Design the disc that closes each contact cup in our 12 kV vacuum interrupter. Two of them meet face to face, carry 1,250 A and draw the arc when they part. We need 40,000 a year, two for each interrupter.

Take the cup's rim plane and axis as datum. The copper cup is Ø52 outside with a Ø40 bore, chamfered 0.5 mm at the mouth. Six slanted slots make its wall a coil, whose axial field keeps the arc spread out. They cross the rim every 60°, 3.7 mm wide and, at Ø46, about 37° off radial. The disc must neither bridge them there nor weaken the field with eddy currents.

Inside the cup, a steel support ends 1.6 mm below the rim. Its head is Ø23.9 on a Ø12 waist. It should take the closing force, up to 2,300 N, because the slotted wall is springy.

The pair breaks 25 kA, stays shut through a 63 kA peak and may wear 3 mm in total. Open by 9 mm, it holds an 85 kV impulse. Assembly is in a vacuum furnace at about 780 °C.

Copper-chromium suits a face that must carry current, survive arcs and part again after a 63 kA peak; pure copper would weld more readily. The two metals hardly dissolve in each other, so the blank is pressed from mixed powder and sintered. It is then turned all over and slit with a saw.

- **Slits:** six, 1 mm wide, run from 8 mm off the axis out through the edge. Each meets a slot in the cup's rim, so current can't short-cut between the wall's fingers there, and eddy currents are cut.
- **Core:** the slits leave a solid Ø16 centre, which covers the support's Ø12 waist, where the force passes.
- **Thickness:** 4 mm stands above the rim. Even if one disc took all 3 mm of wear, 1 mm would remain.
- **Spigot:** Ø39.9 centres the disc in the bore. At 1.5 mm long it stops 0.1 mm above the support, so the disc seats on the rim and filler closes the gap.
- **Face:** flat to Ø46, then bevelled, so the discs touch inside the edge. A 2 mm radius on the rim eases the electric field.

The model, in FreeCAD:

```python
"""Contact disc."""

import FreeCAD as App
import Part
from FreeCAD import Vector

BRAZE_PLAY = 0.1
CONTACT_D = 52
CUP_BORE = 40
SLOTS = 6
SLIT_W, SLIT_ROOT = 1, 8
DISC_T, DISC_SPIGOT, DISC_FACE_D, DISC_BEVEL, RIM_R = 4, 1.5, 46, 0.5, 2


spigot_r, rim = (CUP_BORE - BRAZE_PLAY) / 2, Vector(CONTACT_D / 2, 0, DISC_T - DISC_BEVEL)
half = Part.Face(Part.makePolygon([
    Vector(0, 0, -DISC_SPIGOT),
    Vector(spigot_r, 0, -DISC_SPIGOT),
    Vector(spigot_r, 0, 0),
    Vector(CONTACT_D / 2, 0, 0),
    rim,
    Vector(DISC_FACE_D / 2, 0, DISC_T),
    Vector(0, 0, DISC_T),
    Vector(0, 0, -DISC_SPIGOT),
]))
disc = half.revolve(Vector(0, 0, 0), Vector(0, 0, 1), 360)
rim_edges = [e for e in disc.Edges
             if isinstance(e.Curve, Part.Circle) and abs(e.Curve.Center.z - rim.z) < 1e-6]
disc = disc.makeFillet(RIM_R, rim_edges)

slit = Part.makeBox(CONTACT_D, SLIT_W, DISC_SPIGOT + DISC_T,
                    Vector(SLIT_ROOT, -SLIT_W / 2, -DISC_SPIGOT))
for i in range(SLOTS):
    disc = disc.cut(slit.rotated(Vector(0, 0, 0), Vector(0, 0, 1), i * 360 / SLOTS))

result = disc
Part.show(result)
```
